The outer end of each wheel axle on a toy vehicle needs a cover that looks like a wheel nut. It is fitted at the factory and should stay on when a child picks at it. The wheel is held by the axle's own flange, so the cover carries no running load.

Requirements, measured outward from the flange's outer face:
- The flange is 13 mm in diameter.
- On it stands a hexagonal peg, 8.46 mm across flats at the root, 5 mm long, narrowing by 0.6° a side.
- Every other flat of the peg has a small lug, 0.12 mm high, 3 mm from the flange.
- The cover may stand out 14 mm at most.
- It must go on in any of the six positions, with no sharp edges.
- Quantity: 80,000 a year.

A taper alone can work loose, so the cap grips in two ways. Its hexagonal socket is 8.4 mm across flats, 0.06 mm tighter than the peg, and each of its six flats has a shallow hollow where a lug clicks in. With six hollows for three lugs, any position works.

It is moulded in ABS, which gives enough for the tool to strip the cap off the pads that form those hollows.

The socket is 5.2 mm deep, so the cap seats on the flange before the peg touches bottom. Outside is a hexagon of 11.2 mm with turned-off corners, leaving a wall of 1.4 mm at the mouth. A dome brings the height to just over 10 mm. It is hollowed to a wall of about 1.6 mm, because a solid one would sink as it cooled.

CAD program (FreeCAD, mm):

```python
"""Hub cap."""

from math import asin, cos, radians, sin, tan

import FreeCAD as App
import Part
from FreeCAD import Vector

DRAFT = 0.6
SLOPE = tan(radians(DRAFT))
LEAD, HOLE_LEAD = 0.5, 0.3
END_PLAY = 0.2
CAP_AF, CAP_H, CAP_DOME_D, CAP_DOME_H, CAP_WALL = 11.2, 6, 10.2, 4.2, 1.6
CAP_PEG_AF = 8.4
CAP_PEG_L = 5
BEAD_H, BEAD_W, BEAD_BACK = 0.12, 1.4, 2  # the hollows' depth, half their cutter's length, and how far from the peg's tip they lie


def turned(*outline):
    """A body of revolution about Z from (radius, z) corners."""
    points = [Vector(x, 0, z) for x, z in outline]
    face = Part.Face(Part.makePolygon(points + points[:1]))
    return face.revolve(Vector(0, 0, 0), Vector(0, 0, 1), 360)


def drafted_hexagon(across_flats, height):
    """A hexagon prism on z = 0 that narrows upwards by the draft."""
    def corners(apothem, z):
        radius = apothem / cos(radians(30))
        return [Vector(radius * cos(radians(60 * i)), radius * sin(radians(60 * i)), z) for i in range(6)]

    low = corners(across_flats / 2, 0)
    high = corners(across_flats / 2 - height * SLOPE, height)
    outlines = [low[::-1], high]
    for i in range(6):
        j = (i + 1) % 6
        outlines.append([low[i], low[j], high[j], high[i]])
    faces = [Part.Face(Part.makePolygon(points + points[:1])) for points in outlines]
    return Part.makeSolid(Part.makeShell(faces))


def hexagon(across_flats, height):
    """A drafted hexagon prism on z = 0, with turned-off corners at its top."""
    flat = across_flats / 2 - 0.2
    return drafted_hexagon(across_flats, height).common(
        turned((0, 0), (flat + 2, 0), (flat + 2, height - 1), (flat, height), (0, height)))


def dome(radius, height, base):
    """Half an ellipsoid on z = base, cut flat 0.05 below its top."""
    centre = Vector(0, 0, base)
    ellipse = Part.Ellipse(Vector(radius, 0, base), Vector(0, 0, base + height), centre)
    arc = Part.ArcOfEllipse(ellipse, 0, asin((height - 0.05) / height))
    sides = Part.makePolygon([arc.EndPoint, Vector(0, 0, base + height - 0.05), centre, arc.StartPoint])
    face = Part.Face(Part.Wire([arc.toShape()] + sides.Edges))
    return face.revolve(Vector(0, 0, 0), Vector(0, 0, 1), 360)


def cap_lugs(base, across_flats):
    """A ring with ramps that reaches just past the flats of the cap's peg; in the cap it cuts a hollow in each flat."""
    height = CAP_PEG_L - BEAD_BACK
    r, z = across_flats / 2 - height * SLOPE, base + height
    return turned((0, z - BEAD_W), (r - BEAD_H, z - BEAD_W), (r + BEAD_H, z - LEAD / 2), (r + BEAD_H, z + LEAD / 2), (r - BEAD_H, z + BEAD_W), (0, z + BEAD_W))


seat, r = CAP_PEG_L + END_PLAY, CAP_DOME_D / 2 - CAP_WALL
part = hexagon(CAP_AF, CAP_H)
part = part.fuse(dome(CAP_DOME_D / 2, CAP_DOME_H, CAP_H)).removeSplitter()
part = part.cut(drafted_hexagon(CAP_PEG_AF, seat))

# the mouth of the peg's hole
mouth = [e for e in part.Edges
         if abs(e.CenterOfMass.z) < 1e-4
         and e.CenterOfMass.Length < (CAP_PEG_AF + CAP_AF) / 4]
part = part.makeChamfer(HOLE_LEAD, mouth)

part = part.cut(cap_lugs(0, CAP_PEG_AF))
part = part.cut(dome(r, CAP_H + CAP_DOME_H - CAP_WALL - seat, seat))

result = part
Part.show(result)
```
